A runner picker's carriage is pushed 90 mm along its beam by an air cylinder. This rod links the two. Distances are from its free tip.

- A floating joint with an M10 thread, 19 mm deep, meets the rod at 305 mm.
- The carriage's clamp, 30 mm wide with an 18 mm bore, may grip anywhere from 15 to 305 mm.
- A rubber ring buffer slips 14 mm over the tip; its four pips stand 0.5 mm inward, centred 5.5 mm from the tip.
- A fixed 10 mm stud on the rod's axis enters the tip by up to 97 mm.
- The cylinder pushes with 394 N and pulls with 296 N.
- Warm, oily air; the rod is exposed.
- It must be tightened with a spanner.
- 600 a year.

The clamp must slide to any setting, so the rod keeps one diameter, 17.96 mm, ground along its length. Stainless 303 turns well and needs no plating that a clamp could scrape off.

The tip is drilled 12 mm wide and 100 mm deep. That leaves 1 mm round the stud and 3 mm beyond its deepest entry. A groove 3 mm wide and 0.5 mm deep, starting 4 mm from the tip, takes the buffer's pips. The weakest section is the 7.8 mm relief behind the thread at the other end: 394 N over 48 mm² gives only 8 MPa.

The other end carries an M10 stud, 16 mm long with its relief, which fits the joint's 19 mm. Two flats 16 mm apart take the spanner. They cover only the last 10 mm, so at its innermost setting the clamp still has 20 mm of full round to grip.

CAD program (build123d, mm):

```python
"""Kick rod. Its tip is bored to pass over the stop's stud, and grooved for the buffer's pips."""

from build123d import *

ARM_X = -337
KICK_STROKE = 90
CARRIAGE_TRAVEL = (-175, 175)
KICK_ROD_D = 18
KICK_TIP = -590
KICK_ROD_BORE = (12, 100)
PIP_GROOVE = (4, 3, 0.5)
CLAMP_X = -48
CLAMP_W = 30
POSITION_RANGE = (CARRIAGE_TRAVEL[0], CARRIAGE_TRAVEL[1] - KICK_STROKE)
KICK_ROD_X = (KICK_TIP, ARM_X + CLAMP_X + CLAMP_W / 2 + POSITION_RANGE[1])  # the floating joint at the rod's end stops the clamp where the whole kick is still free
Z = Vector(0, 0, 1)
CUT = Mode.SUBTRACT
UP = (Align.CENTER, Align.CENTER, Align.MIN)


def at(point, way=Z, across=None):
    """The place whose z points along way."""
    return Plane(tuple(point), x_dir=across, z_dir=way).location


def outline(points, plane=Plane.XY):
    """A closed figure through corners (u, v) or (u, v, radius)."""
    with BuildSketch(plane) as figure:
        with BuildLine():
            Polyline(*[p[:2] for p in points], close=True)
        make_face()
        for u, v, radius in [p for p in points if len(p) == 3]:
            fillet(figure.vertices().sort_by_distance((u, v, 0))[0], radius)
    return figure.sketch


def block(xs, ys, zs, mode=Mode.ADD):
    with Locations((sum(xs) / 2, sum(ys) / 2, sum(zs) / 2)):
        Box(abs(xs[1] - xs[0]), abs(ys[1] - ys[0]), abs(zs[1] - zs[0]), mode=mode)


def boss(point, way, d, length, mode=Mode.ADD):
    with Locations(at(point, way)):
        Cylinder(d / 2, length, align=UP, mode=mode)


def turned(points, mode=Mode.ADD):
    """A half section (radius, z), revolved about z."""
    revolve(outline(points, Plane.XZ), Axis.Z, mode=mode)


def hole(point, way, d, depth):
    boss(point, way, d, depth, CUT)


length, r, (bore, depth), (start, width, deep) = KICK_ROD_X[1] - KICK_ROD_X[0], KICK_ROD_D / 2 - 0.02, KICK_ROD_BORE, PIP_GROOVE
with BuildPart() as rod:
    turned([(0, 0), (r - 0.8, 0), (r, 0.8), (r, start), (r - deep, start), (r - deep, start + width), (r, start + width), (r, length - 0.8), (r - 0.8, length), (3.9, length), (3.9, length + 3),
            (5, length + 3), (5, length + 15), (4, length + 16), (0, length + 16)])
    hole((0, 0, 0), Z, bore, depth)
    for side in (-1, 1):
        block((side * 8, side * 10), (-10, 10), (length - 10, length), CUT)  # spanner flats

result = rod.part
```
